- Holds the motor, belt and one bearing of a robot vacuum's brush roller.
- Datum: roller's axis, in the outer end face of the roller housing; x forward, y up, z outward; mm.
- Roller housing: has a round-topped opening of radius 10.1 at the axis, and two posts for 2.2 mm screws, tops at y 26.5, at x ±9, z −8.
- Bearing: 8 × 16 × 5, flange 18 × 1.1, from z −3 to 2, flange on the roller's side.
- Motor: behind the case at (44, 18.4), 27.7 across, boss 10, two M2.5 threads 16 apart, square to the line between the axes.
- Pulleys and belt: z 2 to 8.5, largest flange 28.6 across. The belt is endless and needs setting.
- A flat cover shuts it at z 9.
- Belt pull: 15 N at a jammed roller.
- Hair and grit all round.
- 30,000 a year.

Belt tension depends on two axes staying put, so motor and bearing share one stiff tray. It is moulded in ABS, with a 2 mm floor and 1.7 mm walls at a radius of 16.5 mm round both pulleys. The largest pulley flange keeps about 0.4 mm of room.

The motor's holes are slots that let it move 0.4 mm either way along the line between the axes. That takes up the tolerance of belt and moulding, and no tensioner is needed.

The bearing sits in a 20 mm boss that enters the housing's opening. Its flange rests on the boss's end at z −1.9, so belt and roller can't push it through. A moulded bore would be tapered and would grip at one end only. I core it, then drill and ream it to 15.97 mm, a 0.03 mm press.

A shelf on top reaches back over the housing's two posts, where the screws are driven from above. The screw holes there and the moulding's draw are at right angles, so two pin slides form them.

The part in CadQuery (millimetres):

```python
"""Belt case."""

from math import atan2, cos, degrees, hypot, radians, sin, tan
import cadquery as cq

DRAFT = 0.6
WALL = 2
SIDES = (-1, 1)  # the two signs of a symmetrical pair
SMALL_PILOT, SMALL_CLEAR, SMALL_BOSS = 1.75, 2.5, 5.2  # 2.2 thread-forming screw
EAR = 2  # thickness of a screwed lug
BELT_Y = 74
ROLLER_MOTOR = (44, 18.4)
SHELF_Z, SHELF_SCREWS = 26.5, [(s * 9, 66) for s in SIDES]


def polar(r, angle):
    return r * cos(radians(angle)), r * sin(radians(angle))


def fall(depth):
    """How far a drafted face falls away over that depth."""
    return depth * tan(radians(DRAFT))


def turn(point, angle):
    return polar(hypot(*point), degrees(atan2(point[1], point[0])) + angle)


def along(angle, t, across=0):
    return turn((t, across), angle)


BELT_ANGLE, BELT_SPAN = degrees(atan2(ROLLER_MOTOR[1], ROLLER_MOTOR[0])), hypot(*ROLLER_MOTOR)
COVER_SCREWS = [along(BELT_ANGLE, 29, s * 12) for s in SIDES]
ROLLER_MOTOR_SCREWS = [along(BELT_ANGLE, BELT_SPAN, s * 8) for s in SIDES]
BELT_CASE_R, BELT_CASE_H, BEARING_SEAT, FLANGE_Z, BELT_SET = 16.5, 9, 15.97, -1.9, 0.4


def belt_slot(r):
    """The outline around both pulleys."""
    return (
        cq.Workplane("XY")
        .center(ROLLER_MOTOR[0] / 2, ROLLER_MOTOR[1] / 2)
        .slot2D(BELT_SPAN + 2 * r, 2 * r, BELT_ANGLE)
    )


def make_belt_case():
    """Its x points forward, y up and z outward."""
    grow = fall(BELT_Y - SHELF_SCREWS[0][1])
    shelf_top = SHELF_Z + EAR + grow

    case = belt_slot(BELT_CASE_R).extrude(BELT_CASE_H, taper=DRAFT)
    plate = cq.Workplane("XY").box(28, shelf_top, WALL, centered=(True, False, False))
    flange = cq.Workplane("XY").circle(10).extrude(-FLANGE_Z, taper=DRAFT).mirror("XY")
    shelf = (
        cq.Workplane("XY")
        .center(0, SHELF_Z + EAR / 2)
        .rect(28, EAR + 2 * grow)
        .extrude(12, taper=DRAFT)
        .mirror("XY")
    )
    case = case.union(plate).union(flange).union(shelf)

    cavity = (
        belt_slot(BELT_CASE_R - 1.7)
        .extrude(BELT_CASE_H - WALL, taper=DRAFT)
        .mirror("XY")
        .translate((0, 0, BELT_CASE_H))
    )
    case = case.cut(cavity)

    bosses = (
        cq.Workplane("XY", origin=(0, 0, 1))
        .pushPoints(COVER_SCREWS)
        .circle((SMALL_BOSS + 0.6) / 2)
        .extrude(BELT_CASE_H - 1, taper=DRAFT)
    )
    pilots = (
        cq.Workplane("XY")
        .pushPoints(COVER_SCREWS)
        .circle((SMALL_PILOT + 0.05) / 2)
        .extrude(BELT_CASE_H - WALL, taper=DRAFT)
        .mirror("XY")
        .translate((0, 0, BELT_CASE_H))
    )
    bearing = cq.Workplane("XY", origin=(0, 0, -5)).circle(BEARING_SEAT / 2).extrude(8)
    case = case.union(bosses).cut(bearing).cut(pilots)

    # the motor slides in slots to set the belt
    for d, points in ((10.1, [ROLLER_MOTOR]), (2.8, ROLLER_MOTOR_SCREWS)):
        case = case.cut(
            cq.Workplane("XY", origin=(0, 0, -1))
            .pushPoints(points)
            .slot2D(2 * BELT_SET + d, d, BELT_ANGLE)
            .extrude(4)
        )

    shelf_holes = (
        cq.Workplane("XZ", origin=(0, SHELF_Z - 1, 0))
        .pushPoints([(x, y - BELT_Y) for x, y in SHELF_SCREWS])
        .circle(SMALL_CLEAR / 2)
        .extrude(-4)
    )
    return case.cut(shelf_holes)


result = make_belt_case()
```
